A soft bellows joins the two halves of a stretching toy dog. At each end something must keep its cuff in the shell and hold the wires that pass through. 200,000 a year.

Datum: the bellows' axis and the inner face of its lip, positive toward the bellows.

- Bellows: 0.5 mm wall; lip 57 mm across; cuff 51 mm inside.
- Shell: a 1.8 mm wall with a 52.1 mm opening traps the lip. A rib stands at −1.8. At the top, a second rib 1.4 mm thick reaches in to 26.6 mm from the axis, to stop turning.
- Spine: it is threaded through at assembly. It is 31 mm wide near the axis, and 19 mm wide where it reaches 20 mm below.
- Wires: four each side at the height of the axis, 1.1 mm thick, tugged at every stretch.

A 0.5 mm cuff folds inward and slips out unless something stiff fills it. This ring puts a spigot inside the cuff and a flange behind the lip, so the lip is caught between flange and shell.

It is moulded in ABS and drawn along its axis. The spigot is 50.9 mm across at its root and 3.6 mm long, with a slight taper and a chamfer to find the soft cuff. The flange is 57 mm across and 1.5 mm thick, which leaves 0.3 mm to the rib behind it.

A notch 1.8 mm wide takes the keying rib. There are two, opposite each other, so the ring goes in either way up.

The wire clips are tabs that reach in to 17.6 mm from the axis and so leave 35 mm for the spine. Each has a slot 1 mm wide and 5.4 mm deep, which nips a row of four 1.1 mm wires. The slots run along the ring's axis, so they need no slide in the mould.

CAD program (build123d, mm):

```python
"""Cuff ring. Its flange lies on z = 0; the spigot rises into the cuff."""

import math
from build123d import *

THIN = 1.5  # flange, spigot wall and clips
DRAFT = 0.7
PLAY = 0.1
BELLOWS_WALL = 0.5
CUFF_R = 26
LIP_R = 28.5
RING_SPIGOT = 3.6
RING_NOTCH, CLIP_X, CLIP_SLOT = 1.8, (17.6, 23), 1  # each ring's key and the two clips that nip the wires
UP = (0, 0, 1)
DOWN = (0, 0, -1)


def peg(at, way, d, length, draft=DRAFT):
    """A round post or hole, d across at its start, that grows along way by the draft."""
    plane = Plane(at, z_dir=way)
    return Solid.make_cone(d / 2, d / 2 + length * math.tan(math.radians(draft)), length, plane) if draft else Solid.make_cylinder(d / 2, length, plane)


spigot_d = 2 * (CUFF_R - BELLOWS_WALL) - PLAY
with BuildPart() as ring:
    add(peg((0, 0, 0), DOWN, 2 * LIP_R, THIN, 0))
    add(peg((0, 0, 0), UP, spigot_d, RING_SPIGOT, -1))
    chamfer(ring.edges().group_by(Axis.Z)[-1], 0.4)
    add(peg((0, 0, RING_SPIGOT), DOWN, spigot_d - 2 * THIN, 6, -1), mode=Mode.SUBTRACT)
    with BuildSketch():  # clips
        with GridLocations(CLIP_X[0] + CUFF_R, 0, 2, 1):
            RectangleRounded(CUFF_R - CLIP_X[0], CLIP_SLOT + 4, 1.2)
        Rectangle(2 * CLIP_X[1], CLIP_SLOT, mode=Mode.SUBTRACT)
    extrude(amount=-THIN)
    with GridLocations(0, 2 * LIP_R, 1, 2):
        Box(RING_NOTCH, 2 * (LIP_R - CUFF_R - 0.2), 2 * THIN, mode=Mode.SUBTRACT)

result = ring.part
```
